Design the plain bearing for the 2 mm stainless propeller shafts of a small boat, two to a shaft and 20 a year. It sits in the end of a greased brass tube, 6 mm outside, in a seat reamed to 4 mm and 7.5 mm deep, where one of the two shares the depth with an O-ring of 1.2 mm cord. The shaft turns at 4,000 rpm either way and pushes with up to 2 N through a nylon washer 5 mm across against the bearing's outer end; fresh water reaches the aft one, and the tube must still slide, bearing first, through an O-ring of 6 mm bore and 2 mm cord, which its 9.2 mm gland closes to about 5 mm.

Radial and end loads meet at the same spot, so one flanged bush takes both. The flange is 5.8 mm across: wide enough for the whole 5 mm washer, and just under the tube's 6 mm, so it stretches the O-ring no further than the tube does. But it leads into a ring that stands at about 5 mm, and a sharp outer edge, 0.8 mm wider than that, could cut the rubber that keeps water out of the hull. So the rim of the thrust face has a 0.4 mm chamfer, which starts at 5 mm and eases the ring open, and still leaves 5 mm of flat for the washer. At 2 N the washer's 16 mm² see 0.13 MPa.

The body is 6 mm long and leaves 1.5 mm of the seat for the O-ring. At 3.97 mm it has 0.03 mm of room in the seat for retaining compound. A press fit would close the bore; bonding leaves it as reamed, 2.03 mm, for 0.03 mm of running clearance.

Phosphor bronze runs well on stainless steel with grease and doesn't mind fresh water. Body and bore are turned in one chucking, so they are concentric, and the thrust face and its chamfer are finished in a second. A 0.3 mm chamfer starts the body in its seat.

The part in OpenSCAD (millimetres):

```openscad
// Shaft bush.

$fn = 96;

bush_l = 6;
bush_d = 3.97;
bush_bore = 2.03;
bush_flange_d = 5.8;  // the flange must pass through the O-ring round the tube
bush_flange_t = 1.5;
bush_chamfer = 0.3;
flange_chamfer = 0.4;  // eases the O-ring open, and leaves 5 of flat for the washer

module bush() {
    rotate_extrude()
        polygon([
            [bush_bore / 2, -bush_flange_t],
            [bush_flange_d / 2 - flange_chamfer, -bush_flange_t],
            [bush_flange_d / 2, -bush_flange_t + flange_chamfer],
            [bush_flange_d / 2, 0],
            [bush_d / 2, 0],
            [bush_d / 2, bush_l - bush_chamfer],
            [bush_d / 2 - bush_chamfer, bush_l],
            [bush_bore / 2, bush_l]
        ]);
}

bush();
```
